In the exhaust fitting of a vacuum pump, a spring-loaded poppet lets gas out. This part guides the poppet's stem, stops its lift and backs the spring.

- Seat: a 17 mm bore with a shoulder that narrows to 16 mm. A circlip's groove begins 3 mm beyond the shoulder.
- Stem: 3 mm, sliding along the bore's axis. A 4.5 mm shoulder on the stem strikes the part at full lift.
- Spring: 5.5 mm outside diameter, 0.5 N when the valve is shut.
- Gas must pass through with at least 110 mm² of free area.
- Warm, damp exhaust gas, without lubrication.
- 1,500 a year.

Gas area decides the shape. The disc is 16.94 mm across, which lets it drop into the 17 mm bore, and 3 mm thick to fill the space up to the circlip. Three vents of 100° each, from 3 to 7.4 mm radius, measure about 113 mm² together. With a flat face, the circlip would cover part of them and leave about 100 mm², short of the 110 asked. The face towards the circlip therefore has a ring-shaped recess, 1 mm deep and from 2.9 to 7.5 mm radius, 0.1 mm past the vents each way so that no ridge stays on the spokes. Gas from the covered parts spreads under the clip and over the spokes, which are 2 mm thick, and leaves through the clip's opening, about 120 mm² round the hub, so the vents' full 113 mm² count. Hub and rim stay 3 mm thick.

What remains is a 6 mm hub, three spokes and a rim about 1 mm wide. The hub carries the 5.5 mm spring and meets the stem's 4.5 mm shoulder. Its 3.1 mm hole gives the stem 0.1 mm of play, so it slides dry.

I turn and part it, recess included, from 303 stainless bar, which resists the damp gas, then mill the vents. Their 1.6 mm corner radii admit a 3 mm cutter and thicken the spokes at their ends. A 0.3 mm chamfer clears the corner of the seat.

CAD program (build123d, mm):

```python
"""Valve guide."""

from build123d import *

PIN_ANGLES = (90, 210, 330)
GUIDE_D = 17
GUIDE_PLAY = 0.06
GUIDE_T = 3
GUIDE_BORE_D = 3.1
VENT = (3, 7.4, 50)
VENT_CORNER = 1.6
RECESS, RECESS_DEPTH = (7.5, 2.9), 1  # gas from under the circlip passes over the spokes
Z = Vector(0, 0, 1)
CUT = Mode.SUBTRACT


def polar(r, angle, z=0):
    return Vector(r, 0, z).rotate(Axis.Z, angle)


def ring_of(r, angles, z=0):
    return [polar(r, a, z) for a in angles]


def raised(outline, z0, z1, draft=0, mode=Mode.ADD, at=(Location(),)):
    """An outline drawn out from z0 to z1, narrowing by its draft, at one place or several."""
    solid = extrude(outline, abs(z1 - z0), dir=Z, taper=draft, mode=Mode.PRIVATE)
    solid = Pos(0, 0, z0) * (solid if z1 > z0 else solid.mirror(Plane.XY))
    return add([place * solid for place in at], mode=mode)


def around(angles, r=0):
    return [Rot(0, 0, a) * Pos(r, 0) for a in angles]


def disc(r, bore_r=0):
    with BuildSketch() as s:
        Circle(r)
        if bore_r:
            Circle(bore_r, mode=CUT)
    return s.sketch


def sector(r0, r1, half, r=0):
    with BuildSketch() as s:
        Polygon((0, 0), *ring_of(2 * r1, (-half, 0, half)))
        add(Rot(0, 0, 180) * disc(r1, r0), mode=Mode.INTERSECT)
        if r:
            fillet(s.vertices(), r)
    return s.sketch


with BuildPart() as p:
    raised(disc(GUIDE_D / 2 - GUIDE_PLAY / 2), 0, GUIDE_T)
    chamfer(p.edges().group_by(Axis.Z)[0], 0.3)
    raised(disc(*RECESS), GUIDE_T - RECESS_DEPTH, GUIDE_T, mode=CUT)
    raised(sector(*VENT, VENT_CORNER), 0, GUIDE_T, mode=CUT, at=around(PIN_ANGLES))
    raised(disc(GUIDE_BORE_D / 2), 0, GUIDE_T, mode=CUT)

result = p.part
```
